Inside a robot's torso, this part joins two uprights, carries a small computer, and holds the lower ends of both body shells. Datum: the middle line, and the height of the rear shell's screws; all in mm.

- Uprights: 30 wide, centred at x ±75, with M5 slots. Screw heights 15 and 177. A display bracket runs up their outer faces, x ±90, from height 89.
- Rear shell: M4 screws at (±167, 0). Their places stray by up to 0.7 each way.
- Front shell: M4 screws drive into this part at (±136, 32).
- Computer: M3 screws drive into this part at (±46, 43) and (±46, 167).
- The shell's inside is at x ±183. The blocks that take the rear shell's screws reach forward past this part's ends, with their inner faces at x ±178, from height -15 to 15.
- Load: 100 N fore or aft at any shell screw.
- 100 a year.

All the fixing points lie in one plane, so one flat piece serves them. I cut it by laser from aluminium 5052. At 4 mm it is thick enough to tap the M3 and M4 threads directly.

The shape is an upturned T. The lower part is 352 mm long and 62 mm high and reaches the shell screws. Above height 47 it narrows to 176 mm, so it ends 2 mm inside the uprights' outer faces and the display bracket passes.

A push of 100 N at an outer screw acts 79 mm from where the arm begins. Over 62 × 4 mm that is about 48 MPa.

The rear shell's screws get 5.5 mm holes, which give an M4 screw 0.75 mm each way and take up the stray. Large washers will have to cover them. Corners are rounded by 5 mm.

The part in OpenSCAD (millimetres):

```openscad
// Lower crossbar. Carries the interface computer and the lower ends of both torso shells.
//
// Heights run along y and count from the ground: the brief's datum, the rear shell's screws, lies at y = 885.

$fn = 96;

PLATE = 4;
CLEAR_5 = 5.5;
SIDES = [1, -1];
COLUMN_X = 75;
PROFILE = 30;
COLUMN_SIDE = COLUMN_X + PROFILE / 2;
CAP_X = 136;
CAP_Z = 917;
BAR_L = 352;
BAR_H = 30;
BLOCK_X = 167;
BLOCK_ZS = [885, 1190];
BAR_SCREWS = [900, 1062];
BLOCK_HOLE = CLEAR_5;  // the wide holes take up 0.75 each way in the places of the rear shell's screws
TABLET_Z = 990;
TABLET_BOLTS = [92, 124];
FILLET = 5;
eps = 0.01;

low = BLOCK_ZS[0] - BAR_H / 2;
high = CAP_Z + BAR_H / 2;
top = BAR_SCREWS[1] + BAR_H / 2;
side = [[BAR_L / 2, low], [BAR_L / 2, high], [COLUMN_SIDE - 2, high], [COLUMN_SIDE - 2, top]];

function grid(x, y) = [for (i = SIDES, j = SIDES) [i * x / 2, j * y / 2]];

module holes(d, points) {
    for (p = points)
        translate([p[0], p[1], -eps])
            cylinder(d = d, h = PLATE + 2 * eps);
}

module plan() {
    // outer corners
    offset(r = FILLET) offset(delta = -FILLET)
        // inner corners
        offset(r = -FILLET) offset(delta = FILLET)
            polygon(concat(side, [for (i = [3:-1:0]) [-side[i][0], side[i][1]]]));
}

module threaded() {
    translate([0, TABLET_Z, 0])
        holes(3, grid(TABLET_BOLTS[0], TABLET_BOLTS[1]));
    holes(4, [for (s = SIDES) [s * CAP_X, CAP_Z]]);
}

difference() {
    linear_extrude(height = PLATE) plan();
    holes(CLEAR_5, [for (s = SIDES, z = BAR_SCREWS) [s * COLUMN_X, z]]);
    holes(BLOCK_HOLE, [for (s = SIDES) [s * BLOCK_X, BLOCK_ZS[0]]]);
    threaded();
}
```
